The compass needs its needle. It is carried by a brass cap: a 3.0 mm neck goes down through the needle and is staked, swelling to 3.2, with a 4.5 mm shoulder above and a formed rim below. The space between shoulder and rim is 0.5 mm. The cap hangs on a point at the centre.

It is read against a card 1.8 mm below, whose degree ticks run from radius 15.5 to 18. The bowl's wall is at 19.1. North must be plain at a glance. It will be used from the equator to about 60° north, where the earth's field pulls the north end down more and more, so aim for level in the middle of that range. Dry air, not sealed. 1,500 a year, without press tools.

Hard spring-steel strip, 0.5 mm thick to suit the cap, can be magnetised along its length and keeps its magnetism. It is laser cut, as there is no press tool, and nickel plated against rust.

Each end reaches 16.5 mm, so the tips lie over the ticks and clear the wall by 2.6. The two halves differ. The north half swells to 3.6 wide at 7 mm out and then runs to a long point; the south half stays 2.4 wide until 13.3 and ends in a short one. That makes north plain.

The fuller tail also makes the south end heavier, by about 0.045 g mm from the areas. This offsets the dip in the middle latitudes; at the ends of the range the needle will hang a little out of level. A 6.5 mm hub leaves metal round the 3.2 hole for staking.

The part in FreeCAD (millimetres):

```python
"""Needle."""

import FreeCAD as App
import Part
from FreeCAD import Vector

NEEDLE_T = 0.5
NEEDLE_R = 16.5
NEEDLE_HUB = 6.5
NEEDLE_HALF = [(NEEDLE_R, 0), (12, 0.9), (7, 1.8), (0, 1.2), (-13.3, 1.2), (-NEEDLE_R, 0)]  # south end heavy, against the field's dip in the middle of the range of latitudes
NEEDLE_HOLE = 3.2

needle_outline = NEEDLE_HALF + [(x, -y) for x, y in reversed(NEEDLE_HALF[1:-1])]

hub = Part.makeCylinder(NEEDLE_HUB / 2, NEEDLE_T)

points = [Vector(x, y, 0) for x, y in needle_outline]
needle = Part.Face(Part.makePolygon(points + points[:1])).extrude(Vector(0, 0, NEEDLE_T))
needle = needle.fuse(hub).removeSplitter()
needle = needle.cut(Part.makeCylinder(NEEDLE_HOLE / 2, NEEDLE_T))

result = needle
Part.show(result)
```
